- Lies between two cables in a busbar clamp, grips both and passes the upper one's current down. Both must get the same force.
- Datum: centre of the prism with the clamp closed; Y along the cables, Z up.
- Cables: one above, one below, 5.6 to 10.5 across; or a single one up to 16.
- Wedges press from above and below. Their 45° flanks run from X ±4.6, Z ±5.7 to X ±7, Z ±8.1, then steepen and end at X ±10.5 in flat flanges at Z 11.9 and Z -13. Their cable seats are 9.0 from the datum at X 0.
- The lower wedge's block has two tongues, 4.6 wide in Y, with inner faces at X ±8.7 and tips at Z -3.2.
- Guide plates: inner faces X ±12, outer faces X ±15, edges Y ±12.5.
- Up to 27 kN and 270 A, indoors.
- 30,000 a year.

One shape has to centre cables from 5.6 to 16 mm, so each side has a 90° V. A plain V would let the thinnest cable sink out of reach of the wedge. The root therefore has a 6.5 mm radius, which leaves 5.2 mm to the closed seat, and less over the ribs. The web between the two roots is 7.6 mm thick.

Seven ribs, 0.45 mm high at 4 mm pitch, cross each V to break the oxide and resist pull-out. The ends of the V are flared to lead the strands in.

Brass CW617N carries the current and presses hot in one step. The parting lies at mid-height, so both Vs and all ribs open along the pull. Tin over nickel protects the contacts.

The prism is 23.4 mm high and as wide, with 0.6 mm of play so that it floats between the plates. Rims 28 mm wide outside the plate edges hold it along the cable. Side grooves of 5.6 mm clear the tongues.

The part in CadQuery (millimetres):

```python
"""Middle prism."""

from math import degrees, radians, sqrt, tan
import cadquery as cq

SHEET = 3
FRAME_W = 30
FRAME_D = 25
GAP = FRAME_W - 2 * SHEET
CORNER_R = 1.5
BLOCK_L, EAR_W = 29.5, 28
PLAY, EAR_PLAY = 0.6, 0.9  # the sides meet the plates before the ears do, and keep the prism from turning
BLOCK_W, EAR_T = GAP - PLAY, (BLOCK_L - FRAME_D - EAR_PLAY) / 2
PRISM_DRAFT = 1.2
BRASS_DRAFT = 3
ROOT_R = 1
EAR_R = 0.6
EDGE_R = 0.4
PRISM_H, V_APEX, V_RIM_R, MOUTH_R, MOUTH_Z = 23.4, 1.1, 0.7, 4.4, 7.4
V_ROOT_R, MOUTH_L = 6.5, 1.6  # behind the flared mouths the web is thicker, so that 25 mm2 is gripped
RIBS = 7
RIB_PITCH = 4
RIB_R = 1
RIB_H = 0.45
V_RIB_REACH = 5.1
TOP_FLANGE = 11.9
SEAM_L = 27
SEAM_H = 0.1
SEAM_SLOPE = 70
PRISM_SEAM_W = 3.2
RECESS_W = 5.6
RECESS_DEPTH = 3.6


def sharp_edges(part):
    """The edges at which two faces meet at more than 25 degrees."""
    sharp = []
    for edge in part.Edges():
        middle = edge.positionAt(0.5)
        pair = [face.normalAt(middle) for face in edge.ancestors(part, "Face").Faces()]
        if degrees(pair[0].getAngle(pair[-1])) > 25:
            sharp.append(edge)
    return sharp


def corners_at(section, x):
    return section.edges("|Y").filter(
        lambda e: abs(abs(e.Center().x) - x) < 0.01 and e.Center().z > EDGE_R
    )


def eared_block(parting, ear_reach, draft):
    """The prism's outline with its ears, drafted both ways from the parting."""
    return (
        cq.Workplane("XY", origin=(0, 0, parting))
        .rect(BLOCK_W, BLOCK_L)
        .extrude(TOP_FLANGE, taper=draft)
        .pushPoints([(0, -(BLOCK_L - EAR_T) / 2), (0, (BLOCK_L - EAR_T) / 2)])
        .rect(EAR_W, EAR_T)
        .extrude(ear_reach, taper=draft)
        .edges("not #Z")
        .fillet(EAR_R)
        .mirror("XY", (0, 0, parting), union=True)
    )


def ribs(apex, root_r, reach):
    """Beads across a right-angled groove that opens upward."""
    sunk = RIB_R - RIB_H
    z = apex - sunk * sqrt(2)
    bend_r = root_r + sunk
    bend = bend_r / sqrt(2)
    path = (
        cq.Workplane("XZ")
        .moveTo(reach, z + reach)
        .lineTo(bend, z + bend)
        .threePointArc((0, z + bend_r * (sqrt(2) - 1)), (-bend, z + bend))
        .lineTo(-reach, z + reach)
    )
    rib = (
        cq.Workplane(cq.Plane(origin=(reach, 0, z + reach), xDir=(1, 0, -1), normal=(1, 0, 1)))
        .circle(RIB_R)
        .sweep(path)
        .val()
    )
    return cq.Workplane("XY").rarray(1, RIB_PITCH, 1, RIBS).eachpoint(lambda loc: rib.moved(loc))


def seams(parting, width):
    """The bands that the trimmed flash leaves on both end faces."""
    slope = 2 * SEAM_H * tan(radians(SEAM_SLOPE))
    return (
        cq.Workplane("XZ", origin=(0, SEAM_H - BLOCK_L / 2, parting))
        .rect(SEAM_L, width)
        .workplane(offset=2 * SEAM_H)
        .rect(SEAM_L - 2 * slope, width - 2 * slope)
        .loft(ruled=True)
        .mirror("XZ", union=True)
    )


top = PRISM_H / 2
section = (
    cq.Workplane("XZ", origin=(0, BLOCK_L, 0))
    .polyline(
        [
            (-EAR_W / 2, 0),
            (EAR_W / 2, 0),
            (EAR_W / 2, top),
            (top - V_APEX, top),
            (0, V_APEX),
            (V_APEX - top, top),
            (-EAR_W / 2, top),
        ]
    )
    .close()
    .extrude(2 * BLOCK_L)
)
for x, radius in ((0, V_ROOT_R), (top - V_APEX, V_RIM_R), (EAR_W / 2, CORNER_R)):
    section = corners_at(section, x).fillet(radius)

recess = (
    cq.Sketch()
    .push([(-BLOCK_W / 2, 0), (BLOCK_W / 2, 0)])
    .rect(2 * RECESS_DEPTH, RECESS_W)
    .reset()
    .vertices()
    .fillet(CORNER_R)
)
recesses = (
    cq.Workplane("XY", origin=(0, 0, top))
    .placeSketch(recess)
    .extrude(-top, taper=BRASS_DRAFT)
)

prism = eared_block(0, TOP_FLANGE, PRISM_DRAFT).intersect(section).cut(recesses)
prism = prism.newObject(
    [edge for edge in sharp_edges(prism.val()) if edge.Center().z > EDGE_R]
).fillet(EDGE_R)
prism = prism.union(ribs(V_APEX, V_ROOT_R, V_RIB_REACH))
for way in (1, -1):
    mouth = cq.Solid.makeCone(
        MOUTH_R,
        MOUTH_R - ROOT_R,
        MOUTH_L,
        pnt=cq.Vector(0, way * BLOCK_L / 2, MOUTH_Z),
        dir=cq.Vector(0, -way, 0),
    )
    prism = prism.cut(cq.Workplane(obj=mouth))
prism = prism.mirror("XY", union=True).union(seams(0, PRISM_SEAM_W))

result = prism
```
